Design the top of an outrunner motor's rotor for a racing quadcopter: it joins magnets, shaft and propeller. This one drives a propeller that turns anticlockwise seen from above, at 20,000 rpm, with 0.05 N m at peak and 3 N of lift. 4,000 a year.

Heights are from the motor's foot:

- Shaft, 2.99 mm in diameter, top end at 18.5 mm, permanently joined.
- A 4.5 mm washer on the upper bearing, its top at 12.7 mm, on which the bell rests.
- Steel rotor ring, 25.2 mm bore and 27 mm outside, top at 12.5 mm.
- Fourteen magnets inside the ring, each 4.3 mm wide and 1.35 mm thick, tops at 10.9 mm, evenly spaced.
- Windings, standing still, up to 11.9 mm. They need air.
- Propeller hub, 5.5 mm high with a 5.1 mm bore, under an M5 x 0.8 nut threaded 7 mm deep.

The propeller must not work loose in flight, and it will strike gates.

Shaft, ring and propeller must run true to each other, so all three seats are on one piece, turned and then milled. The stud takes the propeller strikes, hence aluminium 7075-T6, anodised.

- The shaft's bore is 2.978 mm, a 0.012 mm press, 5.8 mm deep and blind.
- A 25.24 mm spigot presses into the ring. Its end is milled into fourteen pockets, 4.36 mm wide and 1 mm deep, which space the magnets without a jig.
- The inner floor at 12.7 mm rests on the washer and clears the windings by 0.8 mm.
- Five windows between 2.4 mm spokes let air through to the coils.

The hub sits on an 8.4 mm boss and is centred by 3 mm of plain 5 mm stud. The thread starts 4.6 mm above the boss, below the top of the 5.5 mm hub, so the nut clamps the hub and not the thread's end. It is right-hand: drag on an anticlockwise propeller turns the nut tighter.

CAD program (CadQuery, mm):

```python
"""Bell right-hand. The stud is threaded M5 x 0.8 right-hand; the thread is drawn plain."""

import cadquery as cq

TUBE_TOP = 12.2
BEARING_BORE = 3
LEAD_IN = 0.3
STATOR_Z = 6.4
LAMINATION_T = 0.2
LAMINATIONS = 20
STATOR_H = LAMINATIONS * LAMINATION_T
POLES = 14
MAGNET_H = 5
MAGNET_W = 4.3
MAGNET_PLAY = 0.06
MAGNET_TOP = STATOR_Z + (STATOR_H + MAGNET_H) / 2
RING_D = 27
RING_BORE = 25.2
RING_Z = 4.3
RING_H = 8.2
RING_TOP = RING_Z + RING_H
SPIGOT_D, BELL_BORE, FINGER_H = RING_BORE + 0.04, 23.2, 1  # the spigot ends in fingers that space the magnets
SPIGOT_Z = MAGNET_TOP - FINGER_H
WASHER_T = 0.5
BELL_FLOOR = TUBE_TOP + WASHER_T
BELL_RIM, BELL_CROWN, BOSS_D, SEAT_Z = 13.5, 14.8, 8.4, 17
SPOKES, SPOKE_W, BELL_VENT, BELL_VENT_R = 5, 2.4, (5.4, 11.3), 1.1
STUD_D = 5
STUD_TOP = 28.3
RELIEF_D = 3.9
RELIEF = (20, 21.6)
SHAFT_D, SHAFT_Z, SHAFT_PRESS = BEARING_BORE - 0.01, (-2.2, 18.5), 0.012  # slides in the bearings, pressed in the bell


def turned(profile):
    """The half section (radius, height) of a round piece."""
    return cq.Workplane("XZ").polyline(profile).close()


BELL_STUD = [(STUD_D / 2 - 0.5, STUD_TOP), (STUD_D / 2, STUD_TOP - 0.5), (STUD_D / 2, RELIEF[1]), (RELIEF_D / 2, RELIEF[1]), (RELIEF_D / 2, RELIEF[0]), (STUD_D / 2, RELIEF[0])]
BELL_TOP = [(STUD_D / 2, SEAT_Z), (BOSS_D / 2, SEAT_Z), (BOSS_D / 2, BELL_CROWN), (RING_D / 2 - 0.3, BELL_RIM), (RING_D / 2, BELL_RIM - 0.3)]
BELL_SPIGOT = [(SPIGOT_D / 2 - 0.15, SPIGOT_Z), (SPIGOT_D / 2, SPIGOT_Z + LEAD_IN), (SPIGOT_D / 2, RING_TOP), (RING_D / 2, RING_TOP)]
BELL_HOLLOW = [(BELL_BORE / 2, SPIGOT_Z), (BELL_BORE / 2, BELL_FLOOR)]
SHAFT_BORE_R = (SHAFT_D - SHAFT_PRESS) / 2
BELL_SEAT = [(SHAFT_BORE_R + LEAD_IN, BELL_FLOOR), (SHAFT_BORE_R, BELL_FLOOR + LEAD_IN), (SHAFT_BORE_R, SHAFT_Z[1])]


def bell_vents():
    spokes = (
        cq.Workplane("XY")
        .polarArray(RING_D / 2, 0, 360, SPOKES)
        .rect(RING_D * 2 / 3, SPOKE_W)
        .extrude(SEAT_Z)
    )
    return (
        cq.Workplane("XY")
        .circle(BELL_VENT[1])
        .circle(BELL_VENT[0])
        .extrude(SEAT_Z)
        .cut(spokes)
        .edges("|Z")
        .fillet(BELL_VENT_R)
    )


section = turned([(0, STUD_TOP), *BELL_STUD, *BELL_TOP, *BELL_SPIGOT[::-1], *BELL_HOLLOW, *BELL_SEAT, (0, SHAFT_Z[1])])
vents = bell_vents()
pockets = (  # a pocket for each magnet
    cq.Workplane("XY", origin=(0, 0, SPIGOT_Z))
    .polarArray(SPIGOT_D / 2, 0, 360, POLES)
    .rect(4, MAGNET_W + MAGNET_PLAY)
    .extrude(FINGER_H)
)

result = section.revolve(360, (0, 0, 0), (0, 1, 0)).cut(vents).cut(pockets)
```
